In each big joint of a robot arm, a bundle of loose wires up to 7.6 mm thick (4.2 mm in one joint of the three) comes up along the joint's axis through a fixed circuit board and twists below it as the joint turns; we need the piece that keeps the wires off the board's cut edge and gives a cable tie something to hold, with the bundle on the axis. The board is 1.6 mm thick and has a round opening of 25 mm centred 7.4 mm to one side of the axis, and a 3 mm hole 8.6 mm to the other side. A turning rubber guard ends 2 mm under the board, about 20 mm is free above it, and 1,800 are needed a year.

The wires must never touch laminate, and the tie must hold them on the axis, so one piece does both: a sleeve through the opening and a post beside it. Injection-moulded PA6 suits 1,800 a year and gives smooth lips without finishing.

The sleeve is 24.8 mm outside, 0.1 mm clear all round, with a 1.2 mm wall. Its bore then comes 3.8 mm from the axis, exactly half the thickest bundle. Both inner lips are rounded to 0.8 mm, so twisting wires meet no edge. It stands 1 mm out under the board, which leaves 1 mm to the turning guard.

The post is 5 mm wide, 7.2 long and 8 high, with a little draft. Its face stands 0.1 mm behind the bore, so the tied bundle runs straight down. The bundle of 4.2 mm would lie 1.8 mm off the axis there; tape wound round it to 7.6 mm under the tie brings it back. An M2.5 thread through the post takes a screw from below, through the board's 3 mm hole. It must have a button head, about 1.4 mm high, which clears the turning guard by 0.6 mm; a cap head of 2.5 mm would rub on it. Under the post the sleeve's rounded lip is filled out again, so the two join over nearly the full wall.

The model, in FreeCAD:

```python
"""Arm cable guide. The origin lies on the joint's axis, in the board's upper face; z points up, and the post stands toward +x."""

import math
import FreeCAD as App
import Part
from FreeCAD import Vector

PCB = 1.6
bundle = 7.6
slot = 25

TIE_POST, TIE_WIDTH, TIE_REACH = 8, 5, 3.5  # the cable guide's post: height, width, and its screw's distance from the slot
GUIDE_WALL, GUIDE_PLAY, GUIDE_LIP, GUIDE_ROUND = 1.2, 0.1, 1, 0.8  # its sleeve: wall, play in the board's slot, how far it stands out underneath, and its lips

slot_x = bundle / 2 + GUIDE_WALL + GUIDE_PLAY - slot / 2
tie_hole = slot_x + slot / 2 + TIE_REACH
d, face = slot - 2 * GUIDE_PLAY, bundle / 2 + GUIDE_PLAY


def post_outline(radius, z):
    """The post's rounded rectangle; its corners keep their centres as the radius shrinks with the draft."""
    x0, x1, y = face + 1, tie_hole + TIE_WIDTH / 2 - 1, TIE_WIDTH / 2 - 1
    centres = [(x1, y), (x0, y), (x0, -y), (x1, -y)]
    arcs = [Part.makeCircle(radius, Vector(cx, cy, z), Vector(0, 0, 1), 90 * n, 90 * (n + 1))
            for n, (cx, cy) in enumerate(centres)]
    edges = []
    for n, arc in enumerate(arcs):
        following = arcs[(n + 1) % 4]
        edges += [arc, Part.makeLine(arc.Vertexes[-1].Point, following.Vertexes[0].Point)]
    return Part.Wire(edges)


# sleeve
base = Vector(slot_x, 0, -PCB - GUIDE_LIP)
height = PCB + GUIDE_LIP
bore = d / 2 - GUIDE_WALL
sleeve = Part.makeCylinder(d / 2, height, base).cut(Part.makeCylinder(bore, height, base))
lips = [e for e in sleeve.Edges if isinstance(e.Curve, Part.Circle) and abs(e.Curve.Radius - bore) < 0.01]
sleeve = sleeve.makeFillet(GUIDE_ROUND, lips)

# the post's root fills the rounded lip and ends inside the sleeve's wall
root = Part.Face(post_outline(1, 0)).extrude(Vector(0, 0, -PCB))
root = root.common(Part.makeCylinder(d / 2 - 0.2, height, base))

# post, with a draft of 0.6 degrees
top_radius = 1 - TIE_POST * math.tan(math.radians(0.6))
post = Part.makeLoft([post_outline(1, 0), post_outline(top_radius, TIE_POST)], True, True)

guide = sleeve.multiFuse([root, post]).removeSplitter()

# screw
guide = guide.cut(Part.makeCylinder(2.5 / 2, TIE_POST + 0.4, Vector(tie_hole, 0, -0.2)))

result = guide
Part.show(result)
```
